This frame carries the two middle legs of a six-legged robot that walks and floats. Datum: its centre; x fore-aft, y across, z up, in mm.

- Three 25 mm tubes pass through along x at (y, z) = (±40, −11) and (0, −104).
- At y = ±120 a servo turns each leg about z. Its case is 40 × 20, z −14 to 22, lying inboard with the axis 10 off centre; flange underside z 13, holes 48 × 10. Its 3.6 lead leaves the outboard end at z −11.
- Below it, coaxial, goes a shoulder screw, 4 × 12, head seat z −35.5, with an M3 insert 4 × 8.
- The leg's lower jaw (z −29 to −35) has a 16 radius hub and ears to radius 24, flanks 125° either side of the leg. Its bush has a 10 × 1 flange on top, up to z −28. Stop it at ±45°.
- A cross bar lies on z 40, holes y ±72; low rails under z −53, holes y ±131.5.

Loads: 18 N up, 196 outboard of an axis; 4.5 N·m on a stop. Splashed. One a year.

A single piece with servo pockets, tube seats and stops in one body suits sintered PA12; a mould would never pay.

It is a hollow bulkhead 24 mm thick with 0.9 mm skins. That thickness leaves 1.75 mm beside each 20.5 mm servo pocket from its ledges up, and 1.2 mm below them, where the room widens to 21.6 mm. The tube bores are 25.4 mm, which leaves 0.2 mm all round for epoxy.

Each shoulder screw sits in a 9 mm boss, reamed to 4 mm. A ribbed deck under the servo ties the boss to both side walls, so the leg's tipping load doesn't hang on the floor alone.

A lug 20° wide stands in a notch below each servo, its face at radius 17. The ears overlap it by 7 mm over the jaw's 6 mm: 4.5 N·m / 20.5 mm = 220 N on 42 mm², about 5 MPa.

Posts rise to the cross bar and outriggers reach the low rails, all with 2.3 mm pilots for tapping screws. Windows and a top slot let powder out, and a 4 mm hole drains the keel.

CAD program (FreeCAD, mm):

```python
"""Centre member."""

import math
import FreeCAD as App
import Part
from FreeCAD import Vector

HIP_Y = 120
MEMBER_T, MEMBER_WALL = 24, 0.9
TUBE_D = 25
GLUE_GAP = 0.2
TUBE_BORE = TUBE_D + 2 * GLUE_GAP
SPINE_Y, SPINE_DROP, KEEL_DROP, KEEL_R = 40, 11, 104, 18
SPINE_SPOTS = ((-SPINE_Y, -SPINE_DROP), (SPINE_Y, -SPINE_DROP), (0, -KEEL_DROP))
NOTCH_Y, WEB_Y = 95, 68
OUTRIGGER_Y, OUTRIGGER_TOP, OUTRIGGER_T = 137, -44, 9
POST_Y, POST_D, POST_TOP, POST_HOLD = 72, 9, 40, 8
PIVOT_ACCESS, POWDER_HOLE = 8, 8
WEB_WINDOW = ((58, -30), (58, -54), (36, -86))  # half of the window in each face of a member that looks into the body
TOP_SLOT_L, TOP_SLOT_W = 100, 14
ANGLE_GAUGE = 5.5
LOW_RAIL_Y = OUTRIGGER_Y - ANGLE_GAUGE
WALL, SKIN, EDGE_R, LEAD_IN = 1.5, 1.2, 2, 0.5
PILOT = 2.3
SERVO_L = 40
SERVO_OFFSET = 10
FLANGE_Z = 13
FLANGE_T = 2.5
FLANGE_SPOTS = [(SERVO_OFFSET + x, y) for x in (-24, 24) for y in (-5, 5)]
GROMMET_W, GROMMET_OUT, GROMMET_Z = 5, 1.5, -11
POCKET_L, POCKET_W, LEDGE_T = 41, 20.5, 7
ROOM_NEAR, ROOM_FAR = 17.5, 37.5  # from the axis
HOUSING_W, HOUSING_H = 44, 24
HOUSING_NEAR, HOUSING_FAR, ROOM_W = ROOM_NEAR + WALL, ROOM_FAR + WALL, HOUSING_H - 2 * SKIN
LEAD_GROOVE = 4.4
LEAD_WINDOW = (13, 10)
LEAD_WINDOW_R = 3
JAW = 29
BUSH_L = 6
BUSH_FLANGE_T = 1
END_PLAY = 0.5
PIVOT_D = 4
PIVOT_L = 12
PIVOT_HEAD_Z, PIVOT_INSERT_L = JAW + BUSH_L + END_PLAY, 8
PIVOT_BOSS_D, PIVOT_BOSS_END = 9, JAW - BUSH_FLANGE_T - END_PLAY
PIVOT_SEAT = PIVOT_L - PIVOT_HEAD_Z + PIVOT_BOSS_END
PIVOT_BOSS_L = PIVOT_SEAT + PIVOT_INSERT_L
SADDLE_L, SADDLE_TOP, SADDLE_RIB = 20, PIVOT_BOSS_L - PIVOT_BOSS_END, 2
HIP_NOSE = 16
DRAIN_D = 4
LUG_GAP = 1
LUG_HALF = 10
X, Z = Vector(1, 0, 0), Vector(0, 0, 1)


def block(length, width, height, x, z):
    """A box centred on x and on y = 0, from z up."""
    return Part.makeBox(length, width, height, Vector(x - length / 2, -width / 2, z))


def symmetric_face(half):
    """A face in the YZ plane, from the (y, z, corner radius) of its half on the +y side, listed from the top down."""
    corners = half[::-1] + [(-y, z, r) for y, z, r in half]
    points = [Vector(0, y, z) for y, z, r in corners]
    starts, ends, arcs = [], [], []
    for i, (y, z, r) in enumerate(corners):
        p = points[i]
        if not r:
            starts.append(p)
            ends.append(p)
            continue
        a = (points[i - 1] - p).normalize()
        b = (points[(i + 1) % len(points)] - p).normalize()
        angle = a.getAngle(b) / 2
        reach = r / math.tan(angle)
        middle = p + (a + b).normalize() * (r / math.sin(angle) - r)
        starts.append(p + a * reach)
        ends.append(p + b * reach)
        arcs.append((i, Part.Arc(starts[i], middle, ends[i]).toShape()))
    arcs = dict(arcs)
    edges = []
    for i in range(len(points)):
        edges.append(Part.LineSegment(ends[i - 1], starts[i]).toShape())
        if i in arcs:
            edges.append(arcs[i])
    return Part.Face(Part.Wire(edges))


def thicken(face, amount):
    """Extrudes a face in the YZ plane both ways."""
    return face.translated(X * -amount).extrude(X * (2 * amount))


def swing_seat(side):
    """The swing servo in a cross member, its case pointing inboard."""
    return App.Placement(Vector(0, side * HIP_Y, 0), App.Rotation(Z, -90 * side)).toMatrix()


def bore(d, depth, mouth, direction):
    """A hole from its mouth inwards, with its lead-in."""
    hole = Part.makeCylinder(d / 2, depth, mouth, direction)
    return hole.fuse(Part.makeCone(d / 2 + LEAD_IN, d / 2, LEAD_IN, mouth, direction))


def polar(radius, angle):
    return Vector(radius * math.cos(math.radians(angle)), radius * math.sin(math.radians(angle)), 0)


def servo_room():
    """The room for a servo: open on the horn side, with two ledges for its flange, a groove through the near one for its grommet and lead,
    and under the servo a saddle: a deck on crossed ribs, which ties the pivot's boss to both side walls."""
    floor, length, middle = HOUSING_W / 2 - WALL, ROOM_NEAR + ROOM_FAR, (ROOM_FAR - ROOM_NEAR) / 2
    room = block(length, POCKET_W, floor + HOUSING_W / 2, middle, -floor)
    room = room.fuse(block(length, ROOM_W, floor + FLANGE_Z - LEDGE_T, middle, -floor))

    ledge_z = FLANGE_Z - LEDGE_T
    ledges = block(length, POCKET_W, LEDGE_T, middle, ledge_z)
    ledges = ledges.cut(block(POCKET_L, POCKET_W, LEDGE_T, SERVO_OFFSET, ledge_z))
    ledges = ledges.cut(block(POCKET_L + 2 * GROMMET_OUT, GROMMET_W + LEAD_IN, LEDGE_T, SERVO_OFFSET, ledge_z))
    ledges = ledges.cut(block(2 * ROOM_NEAR, LEAD_GROOVE, LEDGE_T, 0, ledge_z))
    for x, y in FLANGE_SPOTS:
        ledges = ledges.cut(Part.makeCylinder(PILOT / 2, LEDGE_T, Vector(x, y, ledge_z)))
    room = room.cut(ledges)

    sections = []
    for l, w, z in ((POCKET_L, POCKET_W - 2 * LEAD_IN, FLANGE_Z - LEAD_IN), (POCKET_L + 2 * LEAD_IN, POCKET_W, FLANGE_Z)):
        corners = [Vector(SERVO_OFFSET + i * l / 2, j * w / 2, z) for i, j in ((-1, -1), (1, -1), (1, 1), (-1, 1))]
        sections.append(Part.makePolygon(corners + corners[:1]))
    room = room.fuse(Part.makeLoft(sections, True, True))

    room = room.cut(block(SADDLE_L, ROOM_W, SKIN, 0, SADDLE_TOP - SKIN))
    room = room.cut(block(SADDLE_RIB, ROOM_W, floor + SADDLE_TOP, 0, -floor))
    room = room.cut(block(SADDLE_L, SADDLE_RIB, floor + SADDLE_TOP, 0, -floor))
    return room.removeSplitter()


def seat_servo(part, place):
    """Cuts a servo's room into the piece, and adds the boss of the opposite pivot: one bore holds the screw's shoulder and the brass insert on which it seats."""
    boss_end = Vector(0, 0, -PIVOT_BOSS_END)
    part = part.cut(servo_room().transformed(place))
    part = part.fuse(Part.makeCylinder(PIVOT_BOSS_D / 2, PIVOT_BOSS_L, boss_end).transformed(place))
    return part.cut(bore(PIVOT_D, PIVOT_BOSS_L, boss_end, Z).transformed(place))


def bare_gear_cover(part, place):
    """Cuts the walls down beside a servo's gear cover."""
    return part.cut(block(SERVO_L, 2 * HOUSING_H, HOUSING_W, SERVO_OFFSET, FLANGE_Z + FLANGE_T).transformed(place))


def lead_window():
    """A round-cornered window through a wall from x = 0 to -WALL, in line with a servo's grommet. Its plug passes it; with its slot, the lead is just laid in."""
    width, height = LEAD_WINDOW
    half = [(width / 2, GROMMET_Z + way * height / 2, LEAD_WINDOW_R) for way in (1, -1)]
    window = symmetric_face(half).extrude(X * -WALL)
    return window.fuse(block(WALL, LEAD_GROOVE, HOUSING_W, -WALL / 2, GROMMET_Z)).removeSplitter()


def swing_lug():
    """The post on which a hip's ears stop, in the swing servo's frame. It stands in the notch."""
    flanks = [polar(HIP_Y - NOTCH_Y + MEMBER_WALL, way * LUG_HALF) for way in (1, -1)]
    start, middle, end = [polar(HIP_NOSE + LUG_GAP, angle) for angle in (-LUG_HALF, 0, LUG_HALF)]
    face = Part.Arc(start, middle, end).toShape()
    sides = Part.makePolygon([end, *flanks, start])
    lug = Part.Face(Part.Wire([face] + sides.Edges)).extrude(Z * (-HOUSING_W / 2 - OUTRIGGER_TOP))
    return lug.translated(Z * OUTRIGGER_TOP)


top, foot, end = HOUSING_W / 2, OUTRIGGER_TOP - OUTRIGGER_T, HIP_Y + HOUSING_NEAR
keel = -KEEL_DROP - KEEL_R
half = [(end, top, 0), (end, -top, 0), (NOTCH_Y, -top, 4), (NOTCH_Y, OUTRIGGER_TOP, 4),
        (OUTRIGGER_Y, OUTRIGGER_TOP, 0), (OUTRIGGER_Y, foot, 0), (WEB_Y, foot, 4), (KEEL_R, keel, KEEL_R)]
outline = symmetric_face(half)
part = thicken(outline, MEMBER_T / 2)
part = part.makeFillet(EDGE_R, [e for e in part.Edges if abs(e.CenterOfMass.y) > OUTRIGGER_Y - 0.1 and e.BoundBox.ZLength > 1])

cavity = thicken(outline.makeOffset2D(-MEMBER_WALL), MEMBER_T / 2 - MEMBER_WALL)
for side in (-1, 1):
    cavity = cavity.cut(Part.makeBox(MEMBER_T, 2 * HOUSING_FAR, HOUSING_W, Vector(-MEMBER_T / 2, side * HIP_Y - HOUSING_FAR, -top)))
for y, z in SPINE_SPOTS:
    cavity = cavity.cut(Part.makeCylinder(TUBE_BORE / 2 + SKIN, MEMBER_T, Vector(-MEMBER_T / 2, y, z), X))
part = part.cut(cavity)

window = symmetric_face([(y, z, 4) for y, z in WEB_WINDOW])
part = part.cut(thicken(window, MEMBER_T / 2))

r, y = TOP_SLOT_W / 2, (TOP_SLOT_L - TOP_SLOT_W) / 2
slot = Part.Wire([
    Part.Arc(Vector(r, y, top), Vector(0, y + r, top), Vector(-r, y, top)).toShape(),
    Part.LineSegment(Vector(-r, y, top), Vector(-r, -y, top)).toShape(),
    Part.Arc(Vector(-r, -y, top), Vector(0, -y - r, top), Vector(r, -y, top)).toShape(),
    Part.LineSegment(Vector(r, -y, top), Vector(r, y, top)).toShape(),
])
part = part.cut(Part.Face(slot).extrude(Z * -MEMBER_WALL))
part = part.cut(Part.makeCylinder(DRAIN_D / 2, 2 * MEMBER_WALL, Vector(0, 0, keel)))
for y, z in SPINE_SPOTS:
    part = part.cut(bore(TUBE_BORE, MEMBER_T, Vector(MEMBER_T / 2, y, z), X * -1))

for side in (-1, 1):
    place = swing_seat(side)
    part = seat_servo(part, place)
    part = bare_gear_cover(part, place)
    part = part.cut(lead_window().translated(X * -ROOM_NEAR).transformed(place))
    part = part.fuse(swing_lug().transformed(place))

    part = part.fuse(Part.makeCone(POST_D / 2 + 2, POST_D / 2, POST_TOP - top, Vector(0, side * POST_Y, top)))
    part = part.cut(bore(PILOT, POST_HOLD, Vector(0, side * POST_Y, POST_TOP), Z * -1))
    part = part.cut(Part.makeCone(POST_D / 2 + 2 - WALL, POST_D / 2 - 1, POST_TOP - POST_HOLD - top + MEMBER_WALL,
                                  Vector(0, side * POST_Y, top - MEMBER_WALL)))

    low_rail = Vector(0, side * LOW_RAIL_Y, foot)
    part = part.fuse(Part.makeCylinder(POST_D / 2, OUTRIGGER_T, low_rail))
    part = part.cut(Part.makeCylinder(PILOT / 2, OUTRIGGER_T, low_rail))
    part = part.cut(Part.makeCylinder(PIVOT_ACCESS / 2, OUTRIGGER_T, Vector(0, side * HIP_Y, foot)))
    part = part.cut(Part.makeCylinder(POWDER_HOLE / 2, 2 * MEMBER_WALL, Vector(0, side * (WEB_Y + 12), foot)))

result = part.removeSplitter()
Part.show(result)
```
